Four short uprights carry the aluminium frame of a small survey catamaran on its hulls. Design the upright.

- It stands on a flat aluminium foot plate; take the plate's top as the datum.
- A sloping leg, 50 mm deep and 50 mm wide fore and aft, comes down to it from inboard at 40 degrees. The leg's top face meets the upright's outboard face 54 mm above the datum.
- The joint between them lies in a plane tilted 25 degrees from horizontal, falling toward inboard.
- At the two forward uprights the leg is a 40 mm wide tube, swept so that it too measures 50 mm fore and aft. Its lower edge reaches the joint 17.5 mm aft of the upright's, and a 2 mm plate with an 8 mm vent hole closes the joint.
- Loads: 470 N along the upright, together with 70 N m of sideways bending when the boat is dragged ashore.
- Salt spray and condensation; any hollow part must be able to drain.
- Quantity: 320 a year.

This is a stub that has to pass bending from a 50 mm leg into a plate. Matching the leg's width and depth lets the walls meet all round at the aft pair. At the forward pair the outboard walls line up and the plate bridges the rest. So I use 50 x 50 x 2 mm box in 6063-T6, sawn to length and welded.

One end is square and the other is mitred at 25 degrees. The outboard face is 54 mm long and the inboard face about 31 mm.

A 5 mm weep hole goes through the inboard face, 7 mm above the foot, where it lets water out just above the weld. At that section, less the hole, 70 N m gives about 13 MPa, and the 470 N adds little more than 1 MPa. Even three times their sum at the hole's edge, about 42 MPa, stays below the 65 MPa or so at which 6063-T6 yields beside a weld. The wall could be thinner for strength alone, but 2 mm is comfortable to weld.

CAD program (FreeCAD, mm):

```python
"""Post. x runs down its axis: 0 is level with its top corner, and the foot plate's top lies at x = 53.9. z points outboard."""

import math
import FreeCAD as App
import Part
from FreeCAD import Vector


def sind(a):
    return math.sin(math.radians(a))


def cosd(a):
    return math.cos(math.radians(a))


def tand(a):
    return math.tan(math.radians(a))


DECK_Z = 400
FRAME_Z = 548
BEAM = 50
TUBE_WALL = 2
SHOULDER_X, KNEE_X, SLOPE = 337, 442, 40
WEEP_D = 5
STRUT_L = (KNEE_X - SHOULDER_X) / cosd(SLOPE)
KNEE_Z = FRAME_Z - STRUT_L * sind(SLOPE)
KNEE_MITRE = (90 - SLOPE) / 2
FOOT_T = 6
POST_L = KNEE_Z - DECK_Z - FOOT_T

# Side view of the post, with the mitre at the knee
side = Part.makePolygon([
    Vector(0, -BEAM / 2, BEAM / 2),
    Vector(POST_L, -BEAM / 2, BEAM / 2),
    Vector(POST_L, -BEAM / 2, -BEAM / 2),
    Vector(BEAM * tand(KNEE_MITRE), -BEAM / 2, -BEAM / 2),
    Vector(0, -BEAM / 2, BEAM / 2),
])
post = Part.Face(side).extrude(Vector(0, BEAM, 0))

# Bore of the box section
inner = BEAM - 2 * TUBE_WALL
post = post.cut(Part.makeBox(POST_L + 2, inner, inner, Vector(-1, -inner / 2, -inner / 2)))

# Weep hole through the inboard wall
weep = Part.makeCylinder(WEEP_D / 2, TUBE_WALL + 2, Vector(POST_L - 7, 0, -BEAM / 2 - 1))
post = post.cut(weep)

result = post
Part.show(result)
```
